In an actuator's torque clutch, disc springs press ten balls into their seats. This part spreads the springs' force over the balls.

1. It sits loose round a 20 mm stem and must slide freely along it.
2. On one side, ten hardened 6 mm balls on radius 17. They rise 0.7 mm each time the clutch slips.
3. On the other side, the outer edge of a disc spring, 40 mm across.
4. Spring force 490 N, rising as the balls climb.
5. It must carry no torque, or it would upset the release setting.
6. Greased, inside a closed gearbox; clear radius 24 mm.
7. 4,000 a year.

A plain flat ring does this, and having no key or tab is what keeps it free of torque. The 20.5 mm bore clears the stem by 0.25 mm a side. The 42 mm outside gives the spring's 40 mm edge a full seat.

Spring and balls press 3 mm apart in radius, which tries to dish the ring. The moment is 490 × 3 / 2π = 234 N mm on a section 10.75 mm wide and 2 mm thick, or 33 MPa, so 2 mm is enough.

The balls touch it at points and would dent soft steel. It is O1 tool steel, laser cut from sheet, hardened to 60 HRC and ground on both faces so that all ten balls get the same height. Tumbling takes off the edges.

The model, in OpenSCAD:

```openscad
// Pressure ring.

$fn = 96;

RING_D = 42;
RING_BORE = 20.5;
RING_T = 2;

eps = 0.01;

difference() {
    cylinder(d = RING_D, h = RING_T);
    translate([0, 0, -eps])
        cylinder(d = RING_BORE, h = RING_T + 2 * eps);
}
```
